A 0.18 kg battery pack in a classroom robot has to stay in place when the robot hits a wall, which makes it push with up to 52 N, and yet come out with a screwdriver; design what holds it down, for 2,000 robots a year. From a datum midway between two M3-threaded posts, level with their tops, the posts stand at (-25.4, 21.55) and (25.4, -21.55), the pack measures 45 mm in x and 58 mm in y, its cells end 0.7 mm below the datum, and the robot's deck lies 5.5 mm above it. Foam 1 mm thick goes between this part and the pack, and a bare terminal, 3.5 mm wide, sits on the pack's end wall at x 15, y -29, its top 6.1 mm down.

The pack needs holding down and along y; along x the posts stand in its way. A flat plate of 1.5 mm 5052-H32, 45 x 55 mm, lies over the cells and squeezes the foam from 1 to 0.7 mm, so nothing rattles. Two rounded ears reach the posts, with 3.4 mm holes. Plate and a 2.4 mm screw head take 3.9 of the 5.5 mm under the deck.

At each end a tab bends down, with its inner face at y ±30. That leaves exactly the foam's 1 mm to the pack's end wall. The tabs reach 7 mm below the plate, enough to catch the wall, and are 20 mm wide, which keeps them 3.2 mm from the bare terminal.

The outline is the same after half a turn, so the cover cannot go on the wrong way round. It is laser-cut, bent twice, deburred and anodised, with no tool of its own.

The part in FreeCAD (millimetres):

```python
"""Battery cover. Its underside on z = 0; two tabs reach down over the holder's ends, and it fits either way round."""

import math

import FreeCAD as App
import Part
from FreeCAD import Vector

SHEET, BEND_R = 1.5, 1.5
M3_CLEAR = 3.4
CORNER_R = 2
BATTERY_POSTS = [(11, 18.5), (61.8, -24.6)]
HOLDER_L = 58
HOLDER_W = 45
HOLDER_X, HOLDER_Y = ((a + b) / 2 for a, b in zip(*BATTERY_POSTS))
PAD_T = 1
COVER_L, EAR_W, COVER_TAB_W, COVER_TAB_H = 55, 9, 20, 8.5
COVER_REACH = HOLDER_L / 2 + PAD_T + SHEET  # to the outside of a tab
COVER_HOLES = [(x - HOLDER_X, y - HOLDER_Y) for x, y in BATTERY_POSTS]


def cover_plate():
    """The flat of the battery cover between its two bends, with an ear for each post."""
    plate = Part.makeBox(HOLDER_W, COVER_L, SHEET, Vector(-HOLDER_W / 2, -COVER_L / 2, 0))
    plate = plate.makeFillet(CORNER_R, [e for e in plate.Edges if e.BoundBox.ZLength > SHEET / 2])
    flat_l = 2 * (COVER_REACH - BEND_R - SHEET)
    parts = [Part.makeBox(COVER_TAB_W, flat_l, SHEET, Vector(-COVER_TAB_W / 2, -flat_l / 2, 0))]
    for x, y in COVER_HOLES:
        middle = x - math.copysign(EAR_W / 2, x)
        parts.append(Part.makeBox(EAR_W, EAR_W, SHEET, Vector(middle - EAR_W / 2, y - EAR_W / 2, 0)))
        parts.append(Part.makeCylinder(EAR_W / 2, SHEET, Vector(x, y, 0)))
    plate = plate.multiFuse(parts).removeSplitter()
    for x, y in COVER_HOLES:
        plate = plate.cut(Part.makeCylinder(M3_CLEAR / 2, SHEET + 2, Vector(x, y, -1)))
    return plate


def tab_block(reach, top, radius):
    """A block from the tabs' lower ends up to top, its two upper edges across the cover rounded."""
    bottom = SHEET - COVER_TAB_H
    block = Part.makeBox(COVER_TAB_W, 2 * reach, top - bottom, Vector(-COVER_TAB_W / 2, -reach, bottom))
    edges = [
        e for e in block.Edges
        if e.CenterOfMass.z > top - 0.01 and abs(e.CenterOfMass.y) > reach - 0.01
    ]
    return block.makeFillet(radius, edges)


plate, outer_r = cover_plate(), BEND_R + SHEET
tabs = tab_block(COVER_REACH, SHEET, outer_r).cut(tab_block(COVER_REACH - SHEET, 0, BEND_R))
cover = plate.fuse(tabs).removeSplitter()

result = cover
Part.show(result)
```
